- Carries one end of a swing arm that rocks 20 degrees either way.
- Positions are along the swing axis, from the arm's middle.
- The arm is a moulded barrel in two halves, 26 mm bore, with ribs that can hold a piece between 14 and 26 mm. Two M3 screws, from above and below on one line at 23.5 mm, clamp the halves to this part; their tips stop 1 mm from the axis.
- From 28 to 34 mm it passes through a fixed block with a 9.5 mm bore.
- The frame's wall starts at 34 mm. A flanged bush that turns in the wall is fixed to this part's end by an M3 screw, which reaches 4.6 mm in. Keep 0.3 mm off the wall.
- Load: about 80 N across the axis.
- Damp and grit; 4,000 a year.

Two screws from opposite sides must find one cross thread in a part that is hidden inside a barrel. A round pin would have to be turned by feel, so I use hexagon bar, 10 mm across flats. Laid in with the drilled flats up and down, it keeps that angle and can't turn under load.

Free-cutting brass suits this: it turns and taps quickly, and with 5 µm of nickel it stands the damp. The part is 19.7 mm long, from 14 to 33.7 mm. The first 11.9 mm stay hexagonal. The rest is turned to 8.94 mm, which leaves 0.28 mm all round in the fixed block.

The M3 cross thread runs right through, 9.5 mm from the tail. The end thread is tapped 5.7 mm deep for the 4.6 mm of screw, and its drill point stops short of the cross thread. The tail's corners are chamfered, so it drops into the seat.

The part in build123d (millimetres):

```python
"""Pivot. Hexagon bar, from its tail on z = 0 to the end of its round neck."""

import math
from build123d import *

SHEET = 2
BAY_L = 72
BARREL_SCREW_X = 23.5
BULKHEADS = ((14.25, 3), (23, 2.5))  # two seats for each pivot: middle, thickness
PIVOT_AF = 10  # the hexagon clocks the cross thread
PIVOT_D = 9
PIVOT_FIT = 0.06
PIVOT_NOSE = 0.7  # chamfer on the corners of its tail
PIVOT_PLAY = 0.3  # either side of the wall
WALL_X = BAY_L / 2 - SHEET
PIVOT_TAIL = BULKHEADS[0][0] - 0.25  # it stops against the end of its seat
PIVOT_END = WALL_X - PIVOT_PLAY
PIVOT_L = PIVOT_END - PIVOT_TAIL
PIVOT_THREAD = 5.7
PIVOT_DRILL = 6.5
PIVOT_CROSS = BARREL_SCREW_X - PIVOT_TAIL
CHAMFER = 0.4
DRUM = (18, 7.8)  # diameter and length of a spring's drum at the arm's other end; here the length only sets where the hexagon ends
PIVOT_HEX = WALL_X - DRUM[1] - PIVOT_PLAY - PIVOT_TAIL


def outline(*corners):
    """A face through corners (x, y) or (x, y, radius)."""
    face = Face(Wire.make_polygon([c[:2] for c in corners]))
    for c in corners:
        if len(c) > 2:
            face = face.fillet_2d(c[2], [face.vertices().sort_by_distance((*c[:2], 0))[0]])
    return face if face.normal_at().Z > 0 else -face


def blind_thread(d, depths):
    """Tapped at the major diameter, then the tapping drill with its point; the mouth lies on z = 0."""
    (tapped, drilled), core = depths, (d - PITCHES[d]) / 2
    with BuildPart(mode=Mode.PRIVATE) as hole:
        with BuildSketch(Plane.XZ):
            add(outline((0, 0), (d / 2, 0), (d / 2, -tapped), (core, -tapped), (core, -drilled), (0, -drilled - 0.6 * core)))
        revolve(axis=Axis.Z)
    return hole.part


PITCHES = {2: 0.4, 2.5: 0.45, 3: 0.5, 4: 0.7}

corner, r, end_thread = PIVOT_AF / math.sqrt(3), (PIVOT_D - PIVOT_FIT) / 2, blind_thread(3, (PIVOT_THREAD, PIVOT_DRILL))
with BuildPart() as part:
    with BuildSketch(Plane.XZ):
        add(outline((0, 0), (corner - PIVOT_NOSE, 0), (corner + 0.1, PIVOT_NOSE + 0.1), (corner + 0.1, PIVOT_HEX), (r, PIVOT_HEX, 0.2), (r, PIVOT_L - CHAMFER), (r - CHAMFER, PIVOT_L), (0, PIVOT_L)))
    revolve(axis=Axis.Z)
    with BuildSketch():
        RegularPolygon(corner, 6)
    extrude(amount=PIVOT_L, mode=Mode.INTERSECT)
    with Locations((0, 0, PIVOT_CROSS)):
        Cylinder(1.5, 2 * PIVOT_AF, rotation=(90, 0, 0), mode=Mode.SUBTRACT)  # M3 for the barrel screws
    with Locations((0, 0, PIVOT_L)):
        add(end_thread, mode=Mode.SUBTRACT)

result = part.part
```
